A motor on a drone swings on a small flat arm so that its tyre stays pressed on a rotor. This part is the arm's hinge pin.

- Datum: the arm's upper face, z 0, with z up.
- Arm: aluminium sheet 1 mm thick, with a 2.5 mm hole. The pin must be fixed in it for good.
- Boss above: reamed 3.0 mm, from z 1.1 to 15, in glass-filled nylon. The pin turns in it and must slide out downward when the arm is removed.
- The tyre touches the rotor at z 12. The force there is 8.4 N at full torque, and about 28 N if a rotor jams.
- Motion: 3.8° one way and 9.8° the other, with constant small movements in flight.
- Dust and damp, no lubrication.
- Four in each drone, so 8,000 a year.

The tyre pulls 12 mm above the arm, so the pin must resist tilting more than plain side load. That asks for a long journal: 12 mm, of which 11.7 lies in the boss, at 2.94 mm diameter for 0.06 of play.

Bending is greatest at the journal's root, 0.8 mm above the arm. At full torque it is 8.4 N x 11.2 mm = 94 Nmm, or 38 MPa. A jam makes about 126 MPa, still below the 193 MPa at which 5052-H32 yields.

The same alloy is soft enough to rivet. A 2.4 mm tail passes through the arm and is set into a head 3.8 across. A collar 5.6 across and 0.8 thick spreads the tilting moment over the sheet. It also stays 0.3 mm short of the boss, so it doesn't rub.

The piece is turned from bar. The journal is hard anodised, since it runs dry against glass-filled nylon. The tail is left plain, because a hard skin would crack under the rivet set.

The model, in build123d:

```python
"""Arm pivot, drawn as fitted: its tail is riveted over under the arm (the carrier).

With riveted = False it is drawn as turned, with a straight tail 2.5 mm long.
"""

from build123d import *

PIVOT_D = 3
PIVOT_PLAY = 0.06
PIVOT_LENGTH = 12
PIVOT_COLLAR = (5.6, 0.8)
RIVET_D, RIVET_HEAD = 2.4, (3.8, 0.6)  # the pivot's tail
CARRIER_T = 1.0


def outline(plane, points):
    return Face(Wire.make_polygon([plane.from_local_coords(p) for p in points]))


def turned(profile):
    """Revolves a profile of (radius, height) about z."""
    revolve(outline(Plane.XZ, profile), Axis.Z)


def arm_pivot_profile():
    """(radius, height) from the tail's root to the journal's end; z = 0 under the collar."""
    (collar_d, collar), r = PIVOT_COLLAR, (PIVOT_D - PIVOT_PLAY) / 2
    return [(RIVET_D / 2, 0), (collar_d / 2, 0), (collar_d / 2, collar), (r, collar), (r, collar + PIVOT_LENGTH - 0.5), (r - 0.3, collar + PIVOT_LENGTH)]


riveted = True

(head_d, head), profile = RIVET_HEAD, arm_pivot_profile()
end = -CARRIER_T - (head if riveted else head * (head_d / RIVET_D) ** 2)
tail = [(head_d / 2, end), (head_d / 2, -CARRIER_T), (RIVET_D / 2, -CARRIER_T)] if riveted else [(RIVET_D / 2, end)]
with BuildPart() as pivot:
    turned([(0, end), *tail, *profile, (0, profile[-1][1])])

result = pivot.part
```
